Rotor for a 156 g quadcopter with four rotors; this one turns anticlockwise seen from above. Each must lift 39 g at about 5,500 rpm for no more than 5 N mm, and runs up to 7,100 rpm.

Heights are from the floor, on the rotor's axis. The drive ends in a sleeve: 5.4 mm round with two flats 4.4 mm apart at its top, z 67, widening by 0.75° a side down to a shoulder at z 56.3. A 1.1 mm hole in its top, 4.5 mm deep, takes a 1.4 x 5 mm thread-forming screw.

Room: a guard ring passes 60.8 mm from the axis, the next rotor's axis is 120.2 mm away, and the pod's roof is at z 53.6. Outward, a strut rises to z 66 at a radius of 57 mm. Nothing may stand above z 80.

It will strike furniture, and owners replace it themselves. 200,000 a year.

A large, slow rotor needs the least power, so the tips go out to 56.5 mm. That leaves 4.3 mm to the ring and 7.2 mm to an equal neighbour. The ideal hover power is then 1.5 W, against 5 N mm x 576 rad/s = 2.9 W allowed.

Three blades are set at about 20°, with the high edge leading. The chord falls from about 20 mm near the hub to 14 mm at the tip. The blades are cambered, and thin from about 1.4 mm at the hub to 0.8 mm at the tip.

Polypropylene, injection moulded, bends when a blade hits something. Spin hardly loads it: 900 kg/m³ x (42 m/s)² / 2 = 0.8 MPa.

The hub fits the sleeve's flats with 0.06 mm of play a side. A floor 1.2 mm thick rests on the sleeve's top, so the screw clamps there and the hub stays 0.2 mm clear of the shoulder. The screw's head sits in a recess in the hub.

The part in build123d (millimetres):

```python
"""Anticlockwise propeller."""

import math
from functools import cache
from build123d import *

DRAFT = 0.75
CLEAR_R = 0.85
FLOOR = 1.2  # under a screw's head
KEY_R, KEY_FLATS, KEY_TOP = 2.7, 4.4, 67
HUB_R, HUB_BOTTOM, HUB_TOP, HUB_RECESS_R = 4, 56.5, 75, 2.9
BLADES, BLADE_TIP, BLADE_LEAD = 3, 56.5, 3.9
BLADE_TIP_TRAIL, BLADE_HEEL, BLADE_CORNER = -9.4, (16.3, -14.9), 2.6
BLADE_CHORD = (5, -5.5, -16)  # the three places across the blade at which its heights are given
BLADE_ROWS = [(-1, (74.3, 73.2, 66.6), 1.6), (18, (74.4, 72.7, 66.6), 1.05), (58, (74.9, 71.7, 67.2), 0.8)]  # radius, heights, thickness


def taper(height, angle=DRAFT):
    return abs(height) * math.tan(math.radians(angle))


def polar(radius, angle):
    return radius * math.cos(math.radians(angle)), radius * math.sin(math.radians(angle))


class Post(BasePartObject):
    """A drafted boss or core pin along z, with this radius at its free end."""

    def __init__(self, radius, free, root, draft=DRAFT, mode=Mode.ADD):
        plane, high = Plane((0, 0, free), x_dir=(1, 0, 0), z_dir=(0, 0, root - free)), abs(root - free)
        super().__init__(Solid.make_cone(radius, radius + taper(high, draft), high, plane) if draft else Solid.make_cylinder(radius, high, plane), mode=mode)


class Rib(BasePartObject):
    """A drafted block along z, which spans xs and ys at its free end."""

    def __init__(self, xs, ys, free, root, draft=DRAFT, mode=Mode.ADD):
        (x0, x1), (y0, y1) = sorted(xs), sorted(ys)
        ends = [Wire.make_polygon([(x0 - e, y0 - e, z), (x1 + e, y0 - e, z), (x1 + e, y1 + e, z), (x0 - e, y1 + e, z)]) for z, e in ((free, 0), (root, taper(root - free, draft)))]
        super().__init__(Solid.make_loft(ends, ruled=True), mode=mode)


def hub_key(play, bottom):
    """The round with two flats that turns a propeller."""
    with BuildPart() as key:
        Post(KEY_R + play, KEY_TOP, bottom)
        Rib((-KEY_FLATS / 2 - play, KEY_FLATS / 2 + play), (-HUB_R, HUB_R), KEY_TOP, bottom, mode=Mode.INTERSECT)
    return key.part


def blade_sheet(top, bottom):
    """The twisted, cambered sheet that a blade is cut from, between two depths under its upper face (in thicknesses)."""
    sections = []
    for radius, heights, thick in BLADE_ROWS:
        upper, lower = [[Vector(radius, y, z - depth * thick * share) for y, z, share in zip(BLADE_CHORD, heights, (0.8, 1.1, 1))] for depth in (top, bottom)]
        sections.append(Wire([Edge.make_three_point_arc(*upper), Edge.make_line(upper[2], lower[2]), Edge.make_three_point_arc(*lower[::-1]), Edge.make_line(lower[0], upper[0])]))
    return Solid.make_loft(sections)


@cache
def make_propeller_anticlockwise():
    root = polar(HUB_R - 0.4, -38)
    with BuildPart() as blade:
        with BuildSketch(Plane.XY.offset(HUB_BOTTOM)) as plan:
            with BuildLine():
                Polyline(root, (1.5, 0), polar(HUB_R - 0.3, 68), (6, BLADE_LEAD), (BLADE_TIP, BLADE_LEAD), (BLADE_TIP - 0.6, BLADE_TIP_TRAIL), BLADE_HEEL)
                ThreePointArc(BLADE_HEEL, (10.8, -7), root)
            make_face()
            fillet(plan.vertices().sort_by(Axis.X)[-2:], BLADE_CORNER)
            fillet(plan.vertices().sort_by(Axis.Y)[0], 1.5)
        extrude(amount=HUB_TOP - HUB_BOTTOM + 1)
        add(blade_sheet(0, 1), mode=Mode.INTERSECT)
    with BuildPart() as propeller:
        Post(HUB_R - taper(HUB_TOP - HUB_BOTTOM), HUB_BOTTOM, HUB_TOP)
        with PolarLocations(0, BLADES):
            add(blade.part)
        add(hub_key(0.06, HUB_BOTTOM), mode=Mode.SUBTRACT)
        Post(HUB_RECESS_R - 0.1, KEY_TOP + FLOOR, HUB_TOP, 1, mode=Mode.SUBTRACT)
        Post(CLEAR_R, KEY_TOP, HUB_TOP, 0, mode=Mode.SUBTRACT)
    return propeller.part


result = make_propeller_anticlockwise()
```
